A companion robot's blue visor glows from behind. Its left eye must stand out as a sharp, bright line, flush with the visor.

Datum: the robot's vertical axis, at the floor.
- The visor is 2.5 mm thick. Its slot is 6 mm wide and cut straight fore and aft. The slot's middle line is an arch of radius 27 about a point 74 to the left and 972 up, with legs running 14 straight down.
- The visor's outer face lies 1.5 under the head's surface. That is nearly an ellipse, 198 forward by 202 sideways at 942 up, and 185 by 181 at 1,050, about 5% fuller at its diagonals.
- The LED board's face is 147.6 ahead of the axis.
- Indoors, no load but a wiping cloth.
- 150 a year.

The light has to travel from a flat board to a face that curves two ways, so the piece is a solid light pipe whose depth changes along the arch. I print it in translucent resin: 150 a year don't pay for a mould with such a front.

- The tongue in the slot is 5.64 mm wide. That leaves 0.18 mm on each side for clear glue. Its front follows the visor's outer face, so a cloth finds no step.
- Behind the visor the pipe widens to 9 mm. This shoulder overlaps the slot by 1.5 mm on each side, sets the depth and covers the glue gap from behind.
- The back is cut flat 151 mm ahead of the axis, 3.4 mm in front of the board. It takes in light along the whole arch without touching the board.

CAD program (CadQuery, mm):

```python
"""Left eye."""

import math
import cadquery as cq

SKIN = [(-20, 209, 251, 231, 0), (95, 243, 283, 264, 0), (180, 244, 292, 268, 0), (345, 223, 280, 252, 0), (512, 179, 230, 206, 0),
        (640, 127, 181, 153, 0), (715, 105, 152, 126, 0), (775, 141, 160, 146, 2), (850, 190, 183, 186, 4), (942, 198, 196, 202, 5),
        (1050, 185, 170, 181, 5), (1118, 118, 98, 108, 3), (1150, 0, 0, 0, 0)]
SKIN_FOOT = 20  # degrees by which the skin leans out at its foot
WALL = 4  # from the head's surface to the visor's back
BOND = 0.05
BED = 0.18
FAR = 400  # clears the whole body
VISOR_T = 2.5
EYE_Y, EYE_Z, EYE_R, EYE_LEG = 74, 972, 27, 14
STROKE, PIPE_W, PIPE_END = 6, 9, -151


def cos(degrees):
    return math.cos(math.radians(degrees))


def sin(degrees):
    return math.sin(math.radians(degrees))


def oval(left, right, half, full_left=0, full_right=0):
    """Two half ellipses, each swollen at its diagonals by so many per cent."""
    points = []
    for turn in range(0, 360, 15):
        reach, full = (left, full_left) if cos(turn) < 0 else (right, full_right)
        swell = 1 + full / 100 * sin(2 * turn) ** 2
        points.append(cq.Vector(reach * cos(turn) * swell, half * sin(turn) * swell, 0))
    return cq.Wire.assembleEdges([cq.Edge.makeSpline(points, periodic=True, parameters=list(range(25)))])


def skin_rows(inset, count=44):
    """The rows at even steps, each moved in square to the skin."""
    run = [0]
    for a, b in zip(SKIN, SKIN[1:]):
        run.append(run[-1] + math.hypot(b[0] - a[0], b[3] - a[3]))
    lines = [cq.Edge.makeSpline([cq.Vector(row[k], row[4], row[0]) for row in SKIN],
                                tangents=[cq.Vector(sin(SKIN_FOOT), 0, cos(SKIN_FOOT)), cq.Vector(-SKIN[-2][k] / SKIN[-2][3], 0, 0)],
                                parameters=run, scale=False) for k in (1, 2, 3)]
    rows = []
    for k in range(count):
        along = (run[-1] - 3) * k / (count - 1)
        points = [line.positionAt(along, mode="parameter") for line in lines]
        ways = [line.tangentAt(along, mode="parameter") for line in lines]
        rise = inset * ways[2].x / math.hypot(ways[2].x, ways[2].z)
        radii = [p.x - (inset * math.hypot(w.x, w.z) - rise * w.x) / w.z for p, w in zip(points, ways)]
        rows.append((points[2].z + rise, *radii, points[2].y))
    return rows


def hull(inset):
    """The robot's body, so far under its surface."""
    return cq.Workplane(obj=cq.Solid.makeLoft([oval(*sizes).moved(cq.Location(cq.Vector(0, 0, z))) for z, *sizes in skin_rows(inset)]))


def eye_stroke(side, width):
    """The eye's line at full width, drawn out forward from the pipe's end, past the head's surface."""
    y, foot, r = side * EYE_Y, EYE_Z - EYE_LEG, width / 2
    outer, inner = EYE_R + r, EYE_R - r
    return (
        cq.Workplane("YZ", origin=(PIPE_END, 0, 0))
        .moveTo(y - outer, foot)
        .lineTo(y - outer, EYE_Z)
        .threePointArc((y, EYE_Z + outer), (y + outer, EYE_Z))
        .lineTo(y + outer, foot)
        .threePointArc((y + EYE_R, foot - r), (y + inner, foot))
        .lineTo(y + inner, EYE_Z)
        .threePointArc((y, EYE_Z + inner), (y - inner, EYE_Z))
        .lineTo(y - inner, foot)
        .threePointArc((y - EYE_R, foot - r), (y - outer, foot))
        .close()
        .extrude(-FAR)
    )


pipe = eye_stroke(-1, STROKE - 2 * BED).intersect(hull(WALL - VISOR_T))
pipe = pipe.union(eye_stroke(-1, PIPE_W).intersect(hull(WALL + BOND)))

result = pipe
```
